A round deck, 4.88 m across, is bolted together from three welded sectors. Along each seam two joists lie back to back, one per sector. Design that joist.

- Datum: the deck's middle, distances along the seam. The deck's other top members are 100 mm high.
- At the middle, the joist is welded to the next one of its own sector, which runs off at 120°.
- Its outer end is welded to the rim's inner face, at 2,390 mm radius.
- M12 bolts join the pair at 170, 250, 400, 1,300, 1,590 and 1,990 mm, two at each place, 22 mm above and below mid-height. Each is tightened to 70 kN. Spacer sleeves of 25 mm diameter are available.
- Worst case: all 10 t stand on the middle, which puts 16.4 kN on this joist 40 mm from the datum. The first post below begins at 830 mm.
- 72 a year.

The overhang at the middle decides the section. Taken as a plain cantilever from the post, 16.4 kN at 790 mm makes 13.0 kN m. A 50 × 100 mm tube with a 5 mm wall has about 32 cm³ and would see 400 MPa, beyond the yield of S355. With a 10 mm wall it has 50 cm³ and sees 260 MPa, or an estimated 170 with the rest of the lattice helping, which will do for a rare load.

A bolt at 70 kN would pull the sides of a tube together. So at each of the 12 bolts, the wall away from the seam is opened to 25.5 mm and a sleeve goes in. It bears on the inside of the seam wall, which has only a 13.5 mm hole. The clamp then runs through solid steel from one joist to the other.

The inner end is mitred at 30°, half of what two joists at 120° need. The outer end is cut almost square to meet the rim. The joist is sawn, then drilled, and is 2,375 mm long.

CAD program (build123d, mm):

```python
"""Middle joist. X runs outward on its centre line, from 14.4 mm off the deck's middle; its seam face is at Y = -25, its mid-height at Z = 0."""

from math import atan, cos, degrees, radians, sin, sqrt, tan
from typing import NamedTuple
from build123d import *

SIDES = (-1, 1)
CLEARANCE = {6: 6.6, 8: 9, 10: 11, 12: 13.5, 16: 17.5, 20: 22}
COUNTERBORE = {8: 14.5, 10: 17.5, 12: 20, 16: 26}
UP = (0, 0, 1)
ON_BASE = (Align.CENTER, Align.CENTER, Align.MIN)


class Bore(NamedTuple):
    """A drilled hole. tap: its thread, or 0; sink: diameter and depth of its counterbore."""
    at: tuple
    along: tuple
    d: float
    depth: float
    through: bool = True
    tap: float = 0
    pitch: float = 0
    sink: tuple = (0, 0)
    reamed: bool = False


def clear(m, at, along, depth, sunk=False):
    return Bore(at, along, CLEARANCE[m], depth, sink=(COUNTERBORE[m], m + 1) if sunk else (0, 0))


def run_out(bore):
    """How far the tapping drill goes on under a blind thread."""
    return 3 * bore.pitch * (not bore.through)


def drill(bores):
    """Cuts the holes out of the part that is being built."""
    for bore in bores:
        with Locations(Plane(bore.at, z_dir=bore.along)):
            for d, depth in ((bore.tap, bore.depth), (bore.d, bore.depth + run_out(bore)), bore.sink):
                if d:
                    Cylinder(d / 2, depth, align=ON_BASE, mode=Mode.SUBTRACT)


def polar(r, angle):
    return r * cos(radians(angle)), r * sin(radians(angle))


class Section(NamedTuple):
    """Box section, or flat bar if it has no wall."""
    w: float
    h: float
    wall: float = 0
    r: float = 0


class Length(NamedTuple):
    """Stock along X from 0 to length. start, end: mitre and bevel of the cuts."""
    section: Section
    length: float
    start: tuple = (0, 0)
    end: tuple = (0, 0)


def sawn(stock):
    section, spare = stock.section, 3 * max(stock.section[:2])
    with BuildPart() as bar:
        with BuildSketch(Plane.YZ.offset(-spare)):
            if section.wall:
                RectangleRounded(section.w, section.h, section.r)
                RectangleRounded(section.w - 2 * section.wall, section.h - 2 * section.wall, section.r - section.wall, mode=Mode.SUBTRACT)
            else:
                Rectangle(section.w, section.h)
        extrude(amount=stock.length + 2 * spare)
        for x, (mitre, bevel), keep in ((0, stock.start, Keep.TOP), (stock.length, stock.end, Keep.BOTTOM)):
            split(bisect_by=Plane((x, 0, 0), z_dir=(1, -tan(radians(mitre)), -tan(radians(bevel)))), keep=keep)
    return bar.part


def sleeve_holes(bores, spacer, wall):
    """The near wall is opened for the sleeve, which bears on the inside of the far one."""
    return [bore._replace(d=spacer[1] + 0.5, depth=wall) for bore in bores]


DECK_Z = 3216  # underside of the deck's upper level
DECK_R, RIM = 2440, Section(50, 110, 5, 8)
CHORD = Section(50, 100, 5, 8)
HEAVY_CHORD = CHORD._replace(wall=10, r=15)
DECK_BOLTS = [(x, 22 * s) for x in (170, 250, 400, 1300, 1590, 1990) for s in SIDES]  # through the middle joists
TOP = DECK_Z + CHORD.h / 2
HALF = CHORD.w / 2
RIM_CHORD = DECK_R - RIM.w - 0.25  # a straight cut stands this far out in the rolled rim


class Member(NamedTuple):
    """A deck tube: its stock, the frame it lies in, and the degrees by which that frame is turned about the deck's middle (here 0)."""
    stock: Length
    plane: Plane
    turn: float


def member(section, p, q, first=None, last=None, turn=0, up=UP):
    """From p to q on its centre line; first and last are the normals of the faces that its ends meet."""
    p, q = Vector(p), Vector(q)
    x = (q - p).normalized()
    plane = Plane(p, x_dir=x, z_dir=Vector(up) - x * x.dot(Vector(up)))
    cuts = [tuple(round(-degrees(atan(n.dot(way) / n.dot(x))), 3) + 0.0 for way in (plane.y_dir, plane.z_dir)) for n in (Vector(first or x), Vector(last or x))]
    return Member(Length(section, (q - p).length, *cuts), plane, turn)


def to_rim(start, first=None, turn=0, section=CHORD):
    x = sqrt(RIM_CHORD ** 2 - start[1] ** 2)
    return member(section, (*start, TOP), (x, start[1], TOP), first, (x, start[1], 0), turn)


MIDDLE_JOIST = to_rim((HALF / tan(radians(60)), HALF), (*polar(1, -30), 0), section=HEAVY_CHORD)
JOIST_SLEEVE = (14, 25, HEAVY_CHORD.w - HEAVY_CHORD.wall)  # yields at 120 kN
JOIST_BOLT_HOLES = [clear(12, (x - MIDDLE_JOIST.plane.origin.X, HALF, z), (0, -1, 0), CHORD.w) for x, z in DECK_BOLTS]
MIDDLE_JOIST_HOLES = JOIST_BOLT_HOLES + sleeve_holes(JOIST_BOLT_HOLES, JOIST_SLEEVE, HEAVY_CHORD.wall)
stock = MIDDLE_JOIST.stock
bores = MIDDLE_JOIST_HOLES

blank = sawn(stock)
with BuildPart() as bar:
    add(blank)
    drill(bores)

result = bar.part
```
